Wanted: the right side arm, seen from the front, of a pair of sunglasses, which folds on a hinge, grips the head and hooks over the ear.

Take the hinge's pivot axis as datum: x outboard, y back, z up from mid-barrel. The arm runs back 5 degrees below square to that axis. The bought steel hinge half has a 9.5 x 6 x 0.3 mm plate, from y = -1.5 to 8, flush with the arm's inner face at x = 2.4. Under it, both 1 mm further back, are a 6.5 x 3 mm neck and a 9.5 x 6 x 0.6 mm foot, 1.1 mm down.

When open, the arm's end stops on a flat seat on the front, 15 mm high. The seat lies 3.5 mm ahead of the pivot, is turned 15 degrees to face inward, and ends 5 mm outboard along its face. The front's edge is at x = 7.4; stay inside it.

The ear is at y = 94. There the inner face should rest near x = -9, and it is pushed outward with 1.9 N for hours and 3.5 N briefly. Black gloss; 200,000 a year.

The arm is a spring that is loaded all day, so its steady stress has to stay low. I mould it in black polycarbonate, which bears about 14 MPa for good, round the hinge half, and tumble it.

The bar is 3.5 mm thick and 15 mm deep at the hinge, which leaves 1.8 mm of plastic outside the buried foot. Just behind the foot, 3.5 N x 85 mm gives about 10 MPa, so no metal core is needed. Further back the lower edge rises to a neck of about 5.5 mm, and the thickness falls toward 2.8 mm at the tip.

From y = 21.5 the arm bows inward on a 235 mm radius, which brings its inner face to x = -9 at the ear. The top edge turns down 40 degrees on a 50 mm radius there.

The end is mitred to lie flat on the seat. Its inner 2.6 mm is cut square instead, leaving a gap of up to 0.7 mm, so the trimmed gate on this thick end cannot hold the arm off its stop.

The part in FreeCAD (millimetres):

```python
"""Right temple."""

import FreeCAD as App
import Part
from FreeCAD import Vector
from math import atan2, cos, radians, sin, tan

DRAFT = 1
TILT = 5  # the front leans forward so far against the temples
MITRE = 15  # hinge seat and open stop
TEMPLE_H, NECK_H, TIP_H = 15, 5.2, 5.8
TEMPLE_T, TIP_T = 3.5, 2.8
TEMPLE_EDGE, TIP_R = 0.8, 1.5
TEMPLE_IN = 2.4  # pivot to inner face, room for the screwdriver
BOW_FROM, BOW_R, BOW_ANGLE = 21.5, 235, 29
WAIST_FROM, WAIST_TO, WAIST_R = 48, 69, 40
EAR_AT, EAR_ANGLE, EAR_R, EAR_DROP = 96.5, 40, 50, 43
GATE_FLAT = 2.6  # keeps the gate's scar clear of the land
OVERRUN = 6  # of the sketches past the mitred end
FORK_REACH = 3.5  # the pivot stands so far off the land
BARREL_D = 3
PLATE_H, PLATE_T, NECK_W, FOOT_T, ANCHOR_R = 6, 0.3, 3, 0.6, 0.25
KNUCKLE_PLATE_L, KNUCKLE_FOOT_SHIFT, KNUCKLE_FOOT_AT = 9.5, 1, 1.1


def rounded(corners, x, growth):
    """A closed wire at x through corners (y, z, radius), offset outward by growth."""
    points = [Vector(x, y, z) for y, z, _ in corners]
    arcs = []
    for i, (_, _, r) in enumerate(corners):
        corner = points[i]
        back = (points[i - 1] - corner).normalize()
        ahead = (points[(i + 1) % len(points)] - corner).normalize()
        half = back.getAngle(ahead) / 2
        inward = (back + ahead).normalize()
        centre = corner + inward * (r / sin(half))
        start = corner + back * (r / tan(half))
        middle = corner + inward * (r / sin(half) - r)
        end = corner + ahead * (r / tan(half))
        # Outer corners grow with the outline, inner ones shrink
        convex = back.cross(ahead).x > 0
        scale = (r + growth) / r if convex else (r - growth) / r
        arcs.append([centre + (p - centre) * scale for p in (start, middle, end)])
    edges = []
    for i, arc in enumerate(arcs):
        edges.append(Part.LineSegment(arcs[i - 1][2], arc[0]).toShape())
        edges.append(Part.Arc(*arc).toShape())
    return Part.Wire(edges)


def land(x):
    """The y at which the open temple's end bears on the front, seen from the pivot."""
    return (x * sin(radians(MITRE)) - FORK_REACH) / cos(radians(MITRE))


def bow(depth):
    """The right temple's line from above, so deep under its inner face: straight, then an arc."""
    x, turn, radius = TEMPLE_IN + depth, radians(BOW_ANGLE), BOW_R + depth * TIP_T / TEMPLE_T
    end = (TEMPLE_IN - BOW_R + radius * cos(turn), BOW_FROM + radius * sin(turn))
    # The arc leaves the straight part tangentially
    across, along = x - end[0], end[1] - BOW_FROM
    arc_r, half = (across**2 + along**2) / (2 * across), atan2(across, along)
    middle = (x - arc_r * (1 - cos(half)), BOW_FROM + arc_r * sin(half))
    return [Vector(px, py, -EAR_DROP) for px, py in ((x, -OVERRUN), (x, BOW_FROM), middle, end)]


def is_flank(face):
    """Whether a face of the temple looks inward or outward."""
    u0, u1, v0, v1 = face.ParameterRange
    return abs(face.normalAt((u0 + u1) / 2, (v0 + v1) / 2).x) > 0.5


def temple_body():
    """The right temple, before the room of its knuckle is taken out."""
    top, ear, reach = TEMPLE_H / 2, radians(EAR_ANGLE), BOW_R * (1 - cos(radians(BOW_ANGLE)))
    toe = Vector(EAR_AT + EAR_DROP * cos(ear), top - EAR_DROP * sin(ear), 0)
    heel = toe - Vector(sin(ear), cos(ear), 0) * TIP_H
    side = [(-2 * OVERRUN, top, TIP_R), (EAR_AT, top, EAR_R), (toe.x, toe.y, TIP_R), (heel.x, heel.y, TIP_R),
            (EAR_AT - NECK_H * tan(ear / 2), top - NECK_H, EAR_R - NECK_H), (WAIST_TO, top - NECK_H, WAIST_R),
            (WAIST_FROM, -top, WAIST_R), (-2 * OVERRUN, -top, TIP_R)]
    inner, outer = bow(0), bow(TEMPLE_T)
    # From the side, with draft toward the outer face
    slope = tan(radians(DRAFT))
    temple = Part.makeLoft([
        rounded(side, TEMPLE_IN - reach, reach * slope),
        rounded(side, TEMPLE_IN + 2 * TEMPLE_T, -2 * TEMPLE_T * slope),
    ], True, True)
    temple.rotate(Vector(0, 0, 0), Vector(1, 0, 0), -TILT)
    # From above
    outline = [
        Part.LineSegment(inner[0], inner[1]),
        Part.Arc(inner[1], inner[2], inner[3]),
        Part.LineSegment(inner[3], outer[3]),
        Part.Arc(outer[3], outer[2], outer[1]),
        Part.LineSegment(outer[1], outer[0]),
        Part.LineSegment(outer[0], inner[0]),
    ]
    above = Part.Face(Part.Wire([c.toShape() for c in outline])).extrude(Vector(0, 0, 2 * EAR_DROP))
    temple = temple.common(above)
    flanks = [f for f in temple.Faces if is_flank(f)]
    rims = [e for f in flanks for e in f.Edges if abs(e.tangentAt(e.FirstParameter).z) < 0.999]
    temple = temple.makeFillet(TEMPLE_EDGE, rims)
    # The end is mitred to the land, and squared off beside the inner face
    flat, far = TEMPLE_IN + GATE_FLAT, TEMPLE_IN + 2 * TEMPLE_T
    corners = [(0, land(flat)), (flat, land(flat)), (far, land(far)), (far, -2 * OVERRUN), (0, -2 * OVERRUN)]
    polygon = Part.makePolygon([Vector(x, y, -EAR_DROP) for x, y in corners + corners[:1]])
    waste = Part.Face(polygon).extrude(Vector(0, 0, 2 * EAR_DROP))
    return temple.cut(waste)


def make_right_temple():
    return temple_body().cut(knuckle_anchor())


def block(x, y, size, thickness):
    """A plate (wide, high) with rounded corners, from x outward, its middle at y."""
    wide, high = size
    plate = Part.makeBox(thickness, wide, high, Vector(x, y - wide / 2, -high / 2))
    return plate.makeFillet(FOOT_T, [e for e in plate.Edges if e.BoundBox.XLength > thickness / 2])


def knuckle_anchor():
    """What lies in the plastic under the inner face: plate, neck and foot; the last two are shifted along."""
    middle = (KNUCKLE_PLATE_L - BARREL_D) / 2
    shifted = middle + KNUCKLE_FOOT_SHIFT
    foot = block(TEMPLE_IN + KNUCKLE_FOOT_AT, shifted, (KNUCKLE_PLATE_L, PLATE_H), FOOT_T)
    faces = sorted(foot.Faces, key=lambda f: f.CenterOfMass.x)
    foot = foot.makeFillet(ANCHOR_R, faces[0].Edges + faces[-1].Edges)
    plate = block(TEMPLE_IN, middle, (KNUCKLE_PLATE_L, PLATE_H), PLATE_T)
    plate = plate.makeFillet(ANCHOR_R, max(plate.Faces, key=lambda f: f.CenterOfMass.x).Edges)
    neck = block(TEMPLE_IN, shifted, (KNUCKLE_PLATE_L - NECK_W, NECK_W), KNUCKLE_FOOT_AT)
    return plate.fuse(neck).fuse(foot).removeSplitter()


result = make_right_temple()
Part.show(result)
```
